A small water-filled capsule gives a probe positioner its fine feed: water lifts a rubber diaphragm by 0.4 mm. This part is the capsule's housing. Heights are from its mounting face.

- Mounting: on a 3 mm plate with a 3.2 mm hole, held by an M3 nut 2.4 mm thick.
- Diaphragm: EPDM disc 17.3 x 0.5 mm. It moves 0.2 mm each way and needs 0.2 mm to spare.
- Clamp ring: M18 x 0.5. Its flange, 19.4 mm across, lands on the housing's rim, and its nose reaches 2.72 mm below that. A 0.3 mm steel washer lies between nose and rubber. The rubber must be squeezed by 0.12 mm.
- Water inlet: an elbow of stainless steel 304 with a spigot 2.92 x 2.3 mm and a shoulder 4.5 mm across enters from the side at 2.3 mm. The joint must stay tight for years and take knocks.
- Trapped air must be able to leave: the circuit is evacuated, then flooded. Pressure 1.5 bar, distilled water.
- 600 a year.

Squeeze depends on one depth. Nose, washer and squeezed rubber add up to 2.72 + 0.3 + 0.38 = 3.4 mm, so the diaphragm's seat lies 3.4 mm below the rim, held to 0.02 mm either way. Seat, rim and thread are turned in one chucking.

The housing is 20 mm across and 8 mm high. Below the seat, at 4.6 mm, a chamber 15 mm wide and 0.4 mm deep gives the diaphragm its 0.2 mm of stroke and 0.2 mm to spare. A shallow chamber also holds little water to expand with warmth. The 1.5 mm duct opens near the chamber's rim. In the mounted capsule it is not uppermost, so air does not rise out by itself: it must be drawn out through the duct before the water is let in.

The elbow is brazed in. Its 3 mm socket leaves 0.04 mm all round for the filler, and a 5 mm flat supports the shoulder against knocks. I choose stainless 304: it resists water and brazes better than the sulphur-bearing free-cutting grade.

The M3 stud is turned on, 5.8 mm long, so no screw pierces the chamber.

The model, in OpenSCAD:

```openscad
// Capsule cup.

$fn = 96;
eps = 0.01;

UP = [0, 0, 0];
RIGHT = [0, 90, 0];
RUN_OUT = 0.9;  // a turned thread ends this far from a shoulder
CUP_D = 20;
CUP_H = 8;
RING_D = 18;
CHAMBER_D = 15;
SEAT_Z = 4.6;
CHAMBER_Z = 4.2;
STUD_L = 5.8;
PORT_Z = 2.3;
CUP_FLAT = 9.65;
DUCT_D = 1.5;
DUCT_AT = 6.6;  // air leaves the chamber at its rim
ELBOW_SOCKET = 3;

function tenth(x) = round(10 * x) / 10;

// Points of a thread under a shoulder, with its chamfer and relief.
function stud(d, pitch, length, shoulder = 0) =
    let (root = tenth(d - 1.4 * pitch),
         relief = shoulder - max(RUN_OUT, tenth(1.8 * pitch)),
         tip = shoulder - length)
    [[root, tip], [d, tip + (d - root) / 2], [d, relief], [root, relief], [root, shoulder]];

// A hole that sinks from point p, its mouth facing the given way.
module hole(way, p, d, depth) {
    translate(p)
        rotate(way)
            translate([0, 0, -depth])
                cylinder(d = d, h = depth + eps);
}

// Revolves [diameter, z] points about the z axis.
module turned(steps) {
    rotate_extrude()
        polygon(concat(
            [[0, steps[0][1]]],
            [for (s = steps) [s[0] / 2, s[1]]],
            [[0, steps[len(steps) - 1][1]]]
        ));
}

difference() {
    turned(concat(
        stud(3, 0.5, STUD_L),
        [[CUP_D - 0.6, 0], [CUP_D, 0.3], [CUP_D, CUP_H]]
    ));
    turned([
        [CHAMBER_D, CHAMBER_Z],
        [CHAMBER_D, SEAT_Z],
        [RING_D - 0.5, SEAT_Z],
        [RING_D - 0.5, SEAT_Z + RUN_OUT],
        [RING_D, SEAT_Z + RUN_OUT],
        [RING_D, CUP_H + eps]
    ]);
    hole(UP, [DUCT_AT, 0, CHAMBER_Z], DUCT_D, CHAMBER_Z - PORT_Z + DUCT_D / 2);
    hole(RIGHT, [CUP_D / 2, 0, PORT_Z], 5, CUP_D / 2 - CUP_FLAT);  // the elbow's shoulder is brazed on here and takes knocks
    hole(RIGHT, [CUP_FLAT, 0, PORT_Z], ELBOW_SOCKET, CUP_FLAT - DUCT_AT);
}
```
